A restaurant delivery robot has two suspension arms, each hinged to its floor plate. This part holds one arm's pivot. Datum: the plate's top face, directly under the pivot's middle.

- The pivot pin is 12 mm, level, with its axis 43.5 mm above the plate.
- The arm is 30 mm wide and 25 mm high, 33 mm over its bush flanges. It runs on past the pivot both ways, and swings 5 degrees one way and 4.1 the other.
- The 4 mm steel plate has four 6.6 mm holes at ±17 mm along the axis and ±10 across. It also has two places for 5 mm dowels, at ±21 on the axis line, which set the wheel's direction.
- Load at the pin: 250 N down, 160 N fore and aft.
- Room: 33 mm each way along the axis, 25 mm forward.
- Indoors, with wet floors. 400 a year.

The pin has to stay square to the dowels, so one block of 6061 aluminium is milled with the bore, slot and dowel holes all in it. It measures 54 × 36 × 57 mm.

The slot is 33.4 mm wide, which leaves the bush flanges 0.4 mm of play. Its floor lies 19.5 mm under the axis; at 5 degrees the arm's underside reaches down 14 mm there, so it swings free. Below the slot, 24 mm of solid metal takes four M6 threads 13 mm deep and two dowel holes 10 mm deep, all drilled from underneath, so nothing breaks into the slot.

The two cheeks are 10.3 mm thick. Under 250 N the pin presses on them with 250 / (2 × 10.3 × 12) = 1 MPa, so their thickness serves stiffness rather than strength. Lead-ins of 0.5 mm at the bore's outer mouths help the pin in.

The part in FreeCAD (millimetres):

```python
"""Clevis."""

import math
import FreeCAD as App
import Part
from FreeCAD import Vector

PLATE_Z = 28
PLATE_T = 4
FLOOR = PLATE_Z + PLATE_T
CASTER_H = 88
ARM_H = 25
PIVOT_Z = CASTER_H - ARM_H / 2
PIVOT_D = 12
CLEVIS, CLEVIS_GAP, CLEVIS_FLOOR, CLEVIS_SCREWS = (54, 36, 57), 33.4, 24, (34, 20)
DOWEL = (5, 12)
DOWEL_X = 21
DOWEL_BORE = 10
PITCH = {3: 0.5, 4: 0.7, 5: 0.8, 6: 1, 8: 1.25}
SIDES = (1, -1)


def tan(degrees):
    return math.tan(math.radians(degrees))


def corners(x, y):
    return [(x, y), (-x, y), (-x, -y), (x, -y)]


def drilled(d, depth):
    """A blind hole up from z = 0, with the drill's point."""
    point = Part.makeCone(d / 2, 0, d / 2 / tan(59), Vector(0, 0, depth))
    return Part.makeCylinder(d / 2, depth).fuse(point)


def tapped(d, depth):
    """A blind thread up from z = 0; the drill goes three pitches deeper."""
    core, bottom = (d - PITCH[d]) / 2, depth + 3 * PITCH[d]
    return Part.makeCylinder(d / 2, depth).multiFuse([
        Part.makeCylinder(core, bottom - depth, Vector(0, 0, depth)),
        Part.makeCone(core, 0, core / tan(59), Vector(0, 0, bottom)),
    ])


CLEVIS_HOLES = corners(CLEVIS_SCREWS[0] / 2, CLEVIS_SCREWS[1] / 2)
CLEVIS_THREAD = 13
LEAD_IN = 0.5


def bore_along_x(d, length, z=0):
    """A bore with a lead-in at each mouth."""
    r, h = d / 2, length / 2
    bore = Part.makeCylinder(r, length - 2 * LEAD_IN, Vector(LEAD_IN - h, 0, z), Vector(1, 0, 0))
    return bore.multiFuse([
        Part.makeCone(r + LEAD_IN, r, LEAD_IN, Vector(-side * h, 0, z), Vector(side, 0, 0))
        for side in SIDES
    ])


clevis = Part.makeBox(*CLEVIS, Vector(-CLEVIS[0] / 2, -CLEVIS[1] / 2, 0))
clevis = clevis.cut(bore_along_x(PIVOT_D, CLEVIS[0], PIVOT_Z - FLOOR))
clevis = clevis.cut(Part.makeBox(CLEVIS_GAP, CLEVIS[1], CLEVIS[2], Vector(-CLEVIS_GAP / 2, -CLEVIS[1] / 2, CLEVIS_FLOOR)))
for x, y in CLEVIS_HOLES:
    clevis = clevis.cut(tapped(6, CLEVIS_THREAD).translated(Vector(x, y, 0)))
for side in SIDES:
    clevis = clevis.cut(drilled(DOWEL[0], DOWEL_BORE).translated(Vector(side * DOWEL_X, 0, 0)))

result = clevis.removeSplitter()
Part.show(result)
```
